Under the electronics bay of a spraying drone, one part must keep splashes out from below and also hold the front of the liquid tank, which pushes or pulls along the aircraft with up to 650 N. With x rearward from the aircraft's middle, y sideways and depths below the frame's underside, M4 threads in the side beams lie at x = −166, y = ±163 and ±177; the tank offers two M5 threads at y = ±116, 13 mm down, with their faces at x = −149.5; the front beam begins at x = −229, and corner blocks join it to the side beams, with inner faces that slant from x = −229, y = ±138 to x = −212, y = ±155. Below the frame, a chin cover's rear wall stands at about x = −225 out to y = ±127, and leg flanges fill the front corners back to about x = −215 at y = ±180. Two 8 mm hoses at x = −178, y = ±101 and two bundles of leads at x = −188, y = ±136 pass down through it, and 200 are needed a year.

A flat cover with one upright face is a job for laser and brake: 5052-H32 sheet, 2.28 mm thick, with a single bend and no tooling. The alloy bends without cracking and resists spray once anodised.

The rear edge folds down into a lip 276 mm wide and 23 mm high, which meets the tank's threads. If the lip took the whole 650 N alone, the bend would see 650 × 13 = 8.5 N·m. Even if only 80 mm of its width worked, that is 122 MPa, below the sheet's yield of about 190 MPa. The lip's holes are 6.5 mm for M5 screws, to allow for a moulded tank.

Four screws into the side beams pass the load on as shear, 163 N each, and also take the pull from the lip's bending. Four 16 mm holes take grommets for hoses and leads. The front corners are cut back round the legs, but no further than they need. With its whole front edge at x = −224 and slanted corners from there to x = −202, y = ±160, the plate would stop 5 mm short of the front beam beside the chin cover and 3.5 mm short of the corner blocks, and splashes could enter the bay there. So the front edge beyond y = ±128 goes forward to x = −234, and the slanted edges lie 8.5 mm further out; both lap the frame by 5 mm and stay 10 mm clear of the leg flanges. Between y = −128 and 128 the edge stays at x = −224 and curves round the chin cover's corners, with a joint of about 1 mm.

CAD program (CadQuery, mm):

```python
"""Belly plate. z = 0 is the underside of its flat, 2.28 below the frame's underside; the lip points to -z."""

from math import radians, sin

import cadquery as cq

CORNER_Y = 170
ARM_Z = 522  # the middle of beams and arms
BEAM_H = 60
TANK_FRONT = -148
TANK_WAIST = 138
INSERT_PROUD = 1.5
FRONT_INSERT_AT = (116, 479)
SHEET, BEND_R = 2.28, 2.5
HANGER_X = 166
HANGER_SCREW_Y = 7
DECK_HALF = 184
BELLY_LIP = 23
HOSE_GROMMET_AT = (-178, 101)
LEAD_GROMMET_AT = (-188, 136)
FRAME_BOTTOM = ARM_Z - BEAM_H / 2
OUTER_R = BEND_R + SHEET

TANK_SCREW_HOLE = 6.5
GROMMET_D = 16
BELLY_SCREWS = [(-HANGER_X, side * CORNER_Y + y * HANGER_SCREW_Y) for side in (-1, 1) for y in (-1, 1)]
BELLY_REAR = TANK_FRONT - INSERT_PROUD
BELLY_GROMMETS = [(x, side * y) for x, y in (HOSE_GROMMET_AT, LEAD_GROMMET_AT) for side in (-1, 1)]
BEND_X = BELLY_REAR - OUTER_R  # where the flat ends and the bend begins

# Its front corners lap front beam and corner blocks by 5; between them a notch leaves room for the chin cover
half = [(BEND_X, DECK_HALF, 3), (-202, DECK_HALF, 3), (-202, 172, 6), (-234, 140, 3), (-234, 128, 3), (-224, 128, 6)]
corners = half + [(x, -y, r) for x, y, r in reversed(half)]

flat = cq.Workplane("XY").polyline([(x, y) for x, y, r in corners]).close().extrude(SHEET)
for x, y, r in corners:
    flat = flat.edges("|Z").edges(cq.selectors.NearestToPointSelector((x, y, SHEET / 2))).fillet(r)

flat = flat.cut(cq.Workplane("XY").pushPoints(BELLY_SCREWS).circle(4.5 / 2).extrude(SHEET))
flat = flat.cut(cq.Workplane("XY").pushPoints(BELLY_GROMMETS).circle(GROMMET_D / 2).extrude(SHEET))

# The bend and the lip, drawn from the side
s = sin(radians(45))
lip = (
    cq.Workplane("XZ")
    .moveTo(BEND_X, SHEET)
    .threePointArc((BEND_X + OUTER_R * s, -BEND_R + OUTER_R * s), (BELLY_REAR, -BEND_R))
    .lineTo(BELLY_REAR, SHEET - BELLY_LIP)
    .lineTo(BELLY_REAR - SHEET, SHEET - BELLY_LIP)
    .lineTo(BELLY_REAR - SHEET, -BEND_R)
    .threePointArc((BEND_X + BEND_R * s, -BEND_R + BEND_R * s), (BEND_X, 0))
    .close()
    .extrude(TANK_WAIST, both=True)
    .faces("<Z")
    .edges("|X")
    .fillet(3)
)
tank_screw_z = SHEET - (FRAME_BOTTOM - FRONT_INSERT_AT[1])
lip = lip.cut(
    cq.Workplane("YZ", origin=(BELLY_REAR, 0, 0))
    .pushPoints([(side * FRONT_INSERT_AT[0], tank_screw_z) for side in (-1, 1)])
    .circle(TANK_SCREW_HOLE / 2)
    .extrude(-SHEET)
)

result = flat.union(lip)
```
